This lever turns with an earthing switch's shaft and pushes a locking bar towards the main rotor.

- Datum: the earthing shaft's axis, seen with the shaft turning anticlockwise as the switch closes.
- The shaft is 29.8 mm thick and turns 70°. The lever leans 50° right of upright with the switch open, and 20° left with it closed.
- A 12 mm pin fixed in the lever carries the bar. The bar slides through a guide 150 mm above the axis and 8 mm to its left, and needs a stroke of 15 mm.
- A pinned steel hub, 40 mm outside and 30 mm bore, carries the lever on its end face. A thrust washer runs on the lever's other face.
- A sloping sheet passes 47 mm from the axis, up and to the left.
- Load: when the bar is blocked, 160 Nm acts on it at an arm of 29 mm, so 5.5 kN.
- Dry and greased. One per switch, 1,000 a year.

The stroke fixes the lever's length. With the pin 35 mm from the axis, its distance to the guide falls from 132 to 117 mm over the 70° turn, which gives the 15 mm asked for.

The lever is a flat plate, laser-cut from 8 mm mild steel so that it can be welded to hub and pin, and zinc-plated afterwards. Its outline wraps two circles with straight flanks.

Round the shaft the radius is 24 mm, which leaves a 4 mm ledge outside the hub for the weld. Round the pin it is 14 mm, so 8 mm of steel surrounds the hole. The blocked bar then puts 5,500 / (15.9 x 8) = 43 MPa across the eye, before any bending from the bar's offset. With the switch closed, this rounded end still clears the sloping sheet by more than 5 mm.

The 30.5 mm bore is looser than the hub's, so the hub does the locating. The pin's hole is 12.1 mm, a close fit that holds the pin square for welding. The outer face is plain and runs against the thrust washer.

CAD program (CadQuery, mm):

```python
"""Interlock lever."""

from math import acos, cos, degrees, radians, sin
import cadquery as cq

BORE = 30
CAM_T = 8
CAM_R = 24
LEVER_R = 35
LEVER_PIN_D = 12
BAR_EYE = 14


def spoke(r, angle):
    return cq.Vector(r * cos(radians(angle)), r * sin(radians(angle)))


def lever(r_root, r_tip, length):
    """Outline round two circles, the second on +x."""
    angle, tip = degrees(acos((r_root - r_tip) / length)), cq.Vector(length, 0)
    heel = spoke(r_root, angle)
    return (
        cq.Workplane("XY")
        .moveTo(heel.x, heel.y)
        .threePointArc((-r_root, 0), spoke(r_root, -angle))
        .lineTo(length + spoke(r_tip, -angle).x, spoke(r_tip, -angle).y)
        .threePointArc((length + r_tip, 0), tip + spoke(r_tip, angle))
        .close()
    )


arm = (
    lever(CAM_R, BAR_EYE, LEVER_R)
    .extrude(CAM_T / 2, both=True)
    .cut(cq.Workplane("XY").circle((BORE + 0.5) / 2).extrude(CAM_T, both=True))
    .cut(
        cq.Workplane("XY")
        .center(LEVER_R, 0)
        .circle((LEVER_PIN_D + 0.1) / 2)
        .extrude(CAM_T, both=True)
    )
)

result = arm
```
